On a tracked robot, each sprocket shaft sticks out through a 2.5 mm steel hull wall. Track pull tries to twist the wall, and this part stiffens it just behind the shaft's bearing housing. We need 20 a year.

Depths are from the wall's inner face, heights from the ground.
- Shaft centre at height 138. The part's mid-plane is upright, square to the wall and 50 behind that centre.
- The housing's flange is 90 across, round the shaft.
- Gear case: its face is 30.5 from the wall, at heights 88 to 188.
- Motor flange: 20 from the wall, at heights 200 to 218. The motor above it is 22 away.
- Hull floor at height 80; underside of the deck at 265. A hatch edge in the deck is 8.5 from the wall.
- Load: 790 N square to the wall at shaft height, at peak torque.
- Wet, muddy hull.

The part works as a small upright beam on the wall, so depth counts and the neighbours limit it. I cut it from the 2.5 mm S235 plate of the wall, by laser, and weld it on edge.

Beside the gear case it is 28 deep, which leaves 2.5. From height 188 it slopes back to 16 at 202, clear of the motor flange. Above 240 it tapers to 8.5, flush with the hatch edge, so that it doesn't stand into the opening.

The weakest place is where the 16 depth begins. Taking floor and deck as supports, the moment there is 790 x 58 / 185 x 63 = 15.6 Nm. A section of 2.5 x 16 has a modulus of 107 mm³, so the stress is 146 MPa, counting the rib alone. S235 yields at 235. The rib starts at height 98; below that the wall alone carries the load to the floor. It is painted with the frame after welding.

The model, in CadQuery:

```python
"""Wall rib, drawn lying flat: x is the depth from the wall's inner face, y the height from the ground, z = 0 the mid-plane.
It stands on edge inside the hull wall; its upper half is cut back for the motor."""

import cadquery as cq

DECK_Z = 265
TRACK_Y = 252
AXLE_L = 160
PLATE_T = 2.5
WALL_OUT = TRACK_Y - AXLE_L / 2
WALL_IN = WALL_OUT - PLATE_T
HATCH_Y = 161
RIB_DEPTH = 28
RIB_FOOT = 98

rib = (
    cq.Workplane("XY")
    .workplane(offset=-PLATE_T / 2)
    .polyline([
        (0, RIB_FOOT),
        (RIB_DEPTH, RIB_FOOT),
        (RIB_DEPTH, 188),
        (16, 202),
        (16, 240),
        (WALL_IN - HATCH_Y, DECK_Z),
        (0, DECK_Z),
    ])
    .close()
    .extrude(PLATE_T)
    .edges("|Z")
    .fillet(1)
)

result = rib
```
